Small reaction chambers in a blood analyzer each hold at least 0.9 mL of diluted blood at 41 °C, which this paddle must mix while fully covered. It goes on the knurled end of a 2 mm motor shaft turning at 1,400 rpm with up to 1.5 mN·m; from the shaft's end, the chamber is 17.2 mm across down to 1 mm below, then closes as a cone to its outlet 3 mm lower. With five chambers in each machine, 3,000 paddles are needed a year.

The dose is shallow, so the paddle has to be flat and lie low. A disc 14 mm across and 1 mm thick, right under the shaft's end, leaves 1.6 mm to the wall and 0.6 mm to the cone. The cone holds about 0.27 mL; with the rest of the smallest dose and the room that the disc and the dipped part of the hub take up, liquid stands 2.5 mm over the disc at rest. Over a disc 2 mm thick, with its underside level with the shaft's end, it would stand nearly 1 mm. The round hub comes through the surface, as the shaft must in any case.

At 1,400 rpm even this low disc would not stay covered. The chamber is smooth and round, so the liquid turns with the disc, and its surface dips in the middle by ω²R²/4g. With R = 8.6 mm that is 2.5 mm when the liquid makes only 350 rpm, a quarter of the shaft's speed, so the disc would be partly bared and beat air into the dose. I therefore ask the designer of the motor's drive to hold it to 200 rpm at most, by the motor's speed pulse. The dip can then still be 0.8 mm, and the liquid that climbs the chamber's wall can take about 1 mm more, which leaves 2.5 − 0.8 − 1 = 0.7 mm over the disc; the thicker, higher disc would be bared. Before the paddle is made, a trial with dye must find a speed within that limit at which the disc stays covered and still mixes the dose.

Four 2 mm holes, 4.5 mm from the axis, let liquid pass through the disc and disturb the flow. They are symmetrical, which keeps the paddle balanced, even at the motor's full 1,400 rpm.

I mould it in acetal, which is tough enough for a press fit and suits 3,000 small parts a year. A hub 6 mm high has a 1.92 mm bore, giving 0.08 mm of interference on the shaft, and the knurl helps if the plastic relaxes. The bore stops at the disc, so the shaft's end seats there and sets the disc's height. The hub tapers slightly toward its top so that it leaves the mould.

The model, in FreeCAD:

```python
"""Stirrer paddle."""

import math
import FreeCAD as App
import Part
from FreeCAD import Vector

UP = Vector(0, 0, 1)


def rounds(d, starts, way, length):
    """Pins, bosses or holes of one size."""
    return [Part.makeCylinder(d / 2, length, Vector(*start), way) for start in starts]


def polar(radius, angle):
    return radius * math.cos(math.radians(angle)), radius * math.sin(math.radians(angle))


def paddle_skin():
    disc = Part.makeCylinder(7, 1, Vector(0, 0, -1))  # the disc lies under the shaft's end, which is at z = 0
    shaft = Part.makeCone(2.6, 2.5, 6)
    return disc.fuse(shaft).removeSplitter()


part = paddle_skin()
part = part.cut(rounds(1.92, [(0, 0, 0)], UP, 6))
part = part.cut(rounds(2, [(*polar(4.5, 45 + 90 * k), -1) for k in range(4)], UP, 1))

result = part.removeSplitter()
Part.show(result)
```
